Enclose the body of a rental cart, 200 a year, that gets knocked in doorways. x is from mid-length toward the trailing end, y from the centre line to the right, z from the ground.

It stands on a floor sheet, top at z 49, edges at x ±385 and y ±236, screwed from below with M4 at x ±142, y ±227.5 and x ±377, y ±75. A lid lies on it at z 210, with M4 screws at x 0 and ±253, y ±224, and x ±374, y ±150.

Tyres, 170 mm, have their axle at x 0, z 85 and their outer faces at y ±231; the wheels' rims reach y ±237. On their rockers the wheels rise and drop 10 mm. Stick-on safety edges, 21 mm high, run round both ends from z 47.

It needs openings for dock bars (90 × 38 mm, leading end, z 125), a service socket (left, x 222, z 170), two 27 mm bezels 40 mm apart (right, x −222, z 162) and a light round each corner; also for an antenna's 6.35 mm socket (top, x 377, y −68) and the safety edges' 4 mm leads (both ends, y −40, z 60). The dock bars' block hangs on two M4 studs 120 mm apart, and a hatch over the service socket on two M4 screws 116 mm apart. Overall limit: 550 mm wide.

Two hundred a year won't pay for a mould, so the shell is one strip of 1.2 mm DC01. It is laser-cut, folded, rolled to 50 mm corners and closed by a single seam at the trailing end, welded, ground flush and powder coated.

It measures 775 × 476 mm and runs from z 47 to 210. Flanges on top, 22 mm wide along the sides and 30 mm at the ends, hold pressed-in nuts for the lid. Six tabs below stand on the floor sheet and take its eight screws. Small notches at the ends of each fold keep it from tearing.

The wheel cut-outs have a radius of 85 mm about z 79. They needn't clear the tyre's top, because the tyre turns 6 mm inside the wall; only the rim reaches into the opening. The light slots, 12 mm high, taper along both walls. Cut edges are rounded 0.3 mm for hands and paint.

CAD program (build123d, mm):

```python
"""Shell. One hoop with rolled corners and a seam at the trailing end, welded and ground flush; flanges on top carry the top plate, tabs below stand on the floor.

The solid's z starts at the shell's lower edge, 47 above the ground; the heights named _Z are from the ground."""

from math import isclose, radians, tan
from build123d import *

CLINCH = {3: (4.2, 6.3, 1.5), 4: (5.4, 7.9, 2), 5: (6.4, 8.7, 2), 6: (8.7, 11, 4)}  # clinch nuts: hole, body, height
BUTT_GAP = 0.01  # the ends of a hoop are clamped together for TIG welding
EDGE_BREAK = 0.3  # on the cut edges that a hand meets; a piece "as_cut" is its blank
BODY_L, BODY_W, CORNER_R = 775, 476, 50
SILL_Z = 47
LID_Z = 210
SHELL_T, SHELL_H = 1.2, LID_Z - SILL_Z
INNER_X, INNER_Y = BODY_L / 2 - SHELL_T, BODY_W / 2 - SHELL_T
ARCH_R, ARCH_Z = 85, 79
SIDE_LIP, END_LIP = (530, 22), (340, 30)  # the shell's top flanges: length, width
RELIEF_W, RELIEF_H = 1.5, 3.2
LIGHT_Z, LIGHT_H, LIGHT_LEG, LIGHT_TAPER, LIGHT_TIP_R = 191, 12, 76, 36, 0.8  # the slot round each corner
HATCH_X = 222
HATCH_Z = 170
HATCH_PITCH = 116
HATCH_WINDOW = (96, 20)
SILL_LIP, SILL_INSET, SIDE_TAB, END_TAB = 18, 10.5, (142, 50), (75, 180)  # the shell's feet: place of the screws, length
BUMPER_LEAD_Y, BUMPER_LEAD_Z = 40, 60
LID_SCREWS = [(x, y) for x in (-253, 0, 253) for y in (-224, 224)] + [(x, y) for x in (-374, 374) for y in (-150, 150)]
ANTENNA_AT = (377, -68)
LEAD_HOLE = 7
CHARGE_Z = 125
CHARGE_PITCH = 120
CHARGE_WINDOW = (98, 46)
BLOCK_STUD = (4, 15)
PANEL_Z = 162
PANEL_WINDOW = (84, 40, 4)
FLOOR_T = 2
TRAY_T = 3
TRAY_Y = 220


def at(point, way):
    """The place at a point whose z points that way."""
    return Location(Plane(point, z_dir=way))


def grid(x, y):
    """The corners of a rectangular pattern."""
    return [(i * x / 2, j * y / 2) for i in (-1, 1) for j in (-1, 1)]


DOWN = (0, 0, -1)
TURNS = [Rot(0, 0, 0), Rot(0, 0, 180)]  # right side or trailing end, then left side or leading end
CORNERS = [Pos(x * (BODY_L / 2 - CORNER_R), y * (BODY_W / 2 - CORNER_R), LIGHT_Z) * Rot(0, 0, 90 * k) for k, (x, y) in enumerate(((1, 1), (-1, 1), (-1, -1), (1, -1)))]
FRONT = Location(Plane((-BODY_L / 2, 0, 0), x_dir=(0, -1, 0), z_dir=(-1, 0, 0)))  # on the leading face: y up, z outward
SILL_SCREWS = grid(2 * SIDE_TAB[0], BODY_W - 2 * SILL_INSET) + grid(BODY_L - 2 * SILL_INSET, 2 * END_TAB[0])
BUMPER_LEADS = [at((end * INNER_X, -BUMPER_LEAD_Y, BUMPER_LEAD_Z), (-end, 0, 0)) for end in (-1, 1)]
HATCH_SCREWS = [at((HATCH_X + x, -BODY_W / 2, HATCH_Z), (0, -1, 0)) for x in (-HATCH_PITCH / 2, HATCH_PITCH / 2)]
CHARGE_STUDS = [FRONT * at((x, CHARGE_Z, 0), DOWN) for x in (-CHARGE_PITCH / 2, CHARGE_PITCH / 2)]
RECESS = Location(Plane((-HATCH_X, TRAY_Y + TRAY_T, PANEL_Z), x_dir=(-1, 0, 0), z_dir=(0, 1, 0)))  # on the panel that holds the two bezels, behind the wall
RECESS_DEPTH = BODY_W / 2 - TRAY_Y - TRAY_T


def band(points, radii, near, far, plane=Plane.XY):
    """A bent strip's section: it lies from near to far on the left of a line through the points, whose corners have those radii."""
    points = [Vector(p) for p in points]
    ways = [(b - a).normalized() for a, b in zip(points, points[1:])]
    lefts = [Vector(-way.Y, way.X) for way in ways]
    with BuildSketch(plane) as section:
        with BuildLine():
            for off in (near, far):
                last = points[0] + lefts[0] * off
                for k, radius in enumerate(radii):
                    back = radius * tan(radians(ways[k].get_angle(ways[k + 1])) / 2)
                    start = points[k + 1] - ways[k] * back + lefts[k] * off
                    Line(last, start)
                    last = points[k + 1] + ways[k + 1] * back + lefts[k + 1] * off
                    TangentArc(start, last, tangent=ways[k])
                Line(last, points[-1] + lefts[-1] * off)
            for k in (0, -1):
                Line(points[k] + lefts[k] * near, points[k] + lefts[k] * far)
        make_face()
    return section.sketch


def folded(points, t, plane):
    """The section of sheet t thick on the left of a line through the points, with inside radii of t."""
    turns = [(Vector(b) - Vector(a)).cross(Vector(c) - Vector(b)).Z for a, b, c in zip(points, points[1:], points[2:])]
    return band(points, [2 * t if turn > 0 else t for turn in turns], 0, t, plane)


def panel(plane, middle, width, height, radius):
    """A rectangle with round corners."""
    with BuildSketch(plane) as sketch:
        with Locations(middle):
            RectangleRounded(width, height, radius)
    return sketch.sketch


def pierce(places, d, reach=12):
    """Round holes in the piece being built, at places or at points of its XY plane."""
    with BuildSketch(*[Plane(p if isinstance(p, Location) else Pos(p)) for p in places]) as holes:
        Circle(d / 2)
    extrude(holes.sketch, amount=reach, both=True, mode=Mode.SUBTRACT)


def cut_edges(sheet, t):
    """The edges of the outline and cut-outs on both faces of a sheet t thick; round holes stay square, for screws and clinch nuts."""
    normals = {}
    for face in sheet.faces():
        for edge in face.edges():
            if not edge.is_closed and not isclose(edge.length, t, abs_tol=0.01):
                normals.setdefault(edge, []).append(face.normal_at(edge @ 0.5))
    return [edge for edge, sides in normals.items() if sides[0].get_angle(sides[-1]) > 45]


BASE = (Align.CENTER, Align.CENTER, Align.MIN)


def light_slot():
    """The slot for one corner light, about the corner's centre: a leg along each wall, which tapers to its tip."""
    with BuildPart() as slot:
        with BuildSketch(Plane.XZ.offset(-CORNER_R - 1)) as leg:
            with BuildLine():
                Polyline((-LIGHT_LEG + LIGHT_TAPER, LIGHT_H), (0, LIGHT_H), (0, 0), (-LIGHT_LEG, 0), (-LIGHT_LEG, 2))
                TangentArc((-LIGHT_LEG + LIGHT_TAPER, LIGHT_H), (-LIGHT_LEG, 2), tangent=(-1, 0))
            make_face()
            fillet(leg.vertices().group_by(Axis.X)[0], LIGHT_TIP_R)
        extrude(amount=4)
        mirror(about=Plane((0, 0, 0), z_dir=(1, -1, 0)))
        Box(CORNER_R + 1, CORNER_R + 1, LIGHT_H, align=Align.MIN)
    return slot.part


as_cut = False

down = Pos(0, 0, -SILL_Z)
walls = [(Plane.YZ, BODY_W / 2, SIDE_LIP, SIDE_TAB[1], (-SIDE_TAB[0], SIDE_TAB[0])), (Plane.XZ, BODY_L / 2, END_LIP, END_TAB[1], (0,))]
with BuildPart() as shell:
    with BuildSketch():
        RectangleRounded(BODY_L, BODY_W, CORNER_R)
        RectangleRounded(2 * INNER_X, 2 * INNER_Y, CORNER_R - SHELL_T, mode=Mode.SUBTRACT)
    extrude(amount=SHELL_H)
    for plane, wall, (lip_length, lip_width), tab_length, tabs in walls:
        lip = [(wall, SHELL_H - RELIEF_H), (wall, SHELL_H), (wall - lip_width, SHELL_H)]
        tab = [(wall - SILL_LIP, FLOOR_T), (wall, FLOOR_T), (wall, FLOOR_T + RELIEF_H)]
        flanges = [(0, lip, lip_length, SHELL_H, RELIEF_H)] + [(off, tab, tab_length, 0, FLOOR_T + RELIEF_H) for off in tabs]
        for turn in TURNS:
            for off, section, length, edge, relief in flanges:
                side = Plane(turn * plane.offset(off).location)
                with BuildSketch(side):
                    with Locations((wall, edge)):
                        Rectangle(4 * SHELL_T, 2 * relief)
                extrude(amount=length / 2 + RELIEF_W, both=True, mode=Mode.SUBTRACT)
                extrude(folded(section, SHELL_T, side), amount=length / 2, both=True)
    with BuildSketch(Plane.XZ):  # wheel arches
        with Locations((0, ARCH_Z - SILL_Z)):
            Circle(ARCH_R)
            Rectangle(2 * ARCH_R, ARCH_Z, align=(Align.CENTER, Align.MAX))
    extrude(amount=BODY_W, both=True, mode=Mode.SUBTRACT)
    slot = light_slot()
    add([down * corner * slot for corner in CORNERS], mode=Mode.SUBTRACT)
    extrude(panel(Plane.XZ, (HATCH_X, HATCH_Z - SILL_Z), *HATCH_WINDOW, 3), amount=BODY_W, mode=Mode.SUBTRACT)
    extrude(panel(Plane(down * FRONT), (0, CHARGE_Z), *CHARGE_WINDOW, 4), amount=3, both=True, mode=Mode.SUBTRACT)
    extrude(panel(Plane(down * RECESS), (0, 0), *PANEL_WINDOW), amount=2 * RECESS_DEPTH, mode=Mode.SUBTRACT)
    pierce([down * p for p in CHARGE_STUDS], BLOCK_STUD[0], 3)
    pierce([down * p for p in HATCH_SCREWS] + [(x, y, SHELL_H) for x, y in LID_SCREWS], CLINCH[4][0], 3)
    pierce([(x, y, FLOOR_T) for x, y in SILL_SCREWS], CLINCH[4][0], 3)
    pierce([down * p for p in BUMPER_LEADS], LEAD_HOLE, 3)
    pierce([(*ANTENNA_AT, SHELL_H)], 6.5, 3)  # SMA bulkhead
    if as_cut:  # the seam is still open
        with Locations((BODY_L / 2, 0, 0)):
            Box(3 * END_LIP[1], BUTT_GAP, SHELL_H, align=BASE, mode=Mode.SUBTRACT)
    else:
        fillet(cut_edges(shell.part, SHELL_T), EDGE_BREAK)

result = shell.part
```
